A vacuum gripper has two aluminium plates, each 10 mm thick, held 130 mm apart by four of these. The gap is for air tubes, which fan out between the plates, so the parts should be slim. They stand on a 118 × 84 mm pattern, and each plate has a plain 5.5 mm hole at each place.

The lower plate carries suction cups with a parcel of up to 5 kg. When the robot swings, parcel and lower plate together push sideways with about 60 N, shared by the four. The lower plate should not shift by more than 0.2 mm from their bending. Everything here rides at the end of the arm, so weight counts. Four per gripper, 4,000 a year, for a dry hall with cardboard dust.

A plain round bar is enough. I use bright 6061-T6 bar, 10 mm across, sawn and faced to 130 mm. The outside needs no turning.

Each end has an M5 thread, 12 deep, on the axis. An M5 × 20 screw through the 10 mm plate then has 10 mm of thread, twice its diameter, and the flat end face seats square on the plate.

With both ends held square, each post bends in an S under its 15 N share. The moment at the ends is 15 × 65 = 975 N mm, which gives about 11 MPa beside the thread. The plate shifts by 15 × 130³ / (12 × 69,000 × 491) = 0.08 mm. A 6 mm post would shift by 0.6 mm and fail, and would leave almost no wall round an M5 thread. Four posts weigh about 105 g.

CAD program (CadQuery, mm):

```python
"""Gripper post."""

import math
import cadquery as cq

METRIC = {5: 0.8}  # thread size: pitch
LEAD_IN = 0.5
POST_D = 10
POST_L = 130


def tap_drill(size, depth):
    """Diameter and depth of the hole under a thread."""
    return round(size - METRIC[size] + 0.01, 1), depth + 2 * METRIC[size]


def tapped(size, depth):
    core, deep = tap_drill(size, depth)
    point = math.tan(math.radians(20))
    return (
        cq.Workplane("XZ")
        .polyline([
            (0, -1),
            (size / 2, -1),
            (size / 2, depth),
            (core / 2, depth),
            (core / 2, deep),
            (0, deep + core / 2 * point),
        ])
        .close()
        .revolve(360, (0, 0), (0, 1))
    )


thread = tapped(5, 12)

post = (
    cq.Workplane("XY")
    .circle(POST_D / 2)
    .extrude(POST_L)
    .faces("<Z or >Z")
    .edges()
    .chamfer(LEAD_IN)
    .cut(thread)
    .cut(thread.mirror("XY", (0, 0, POST_L / 2)))
)

result = post
```
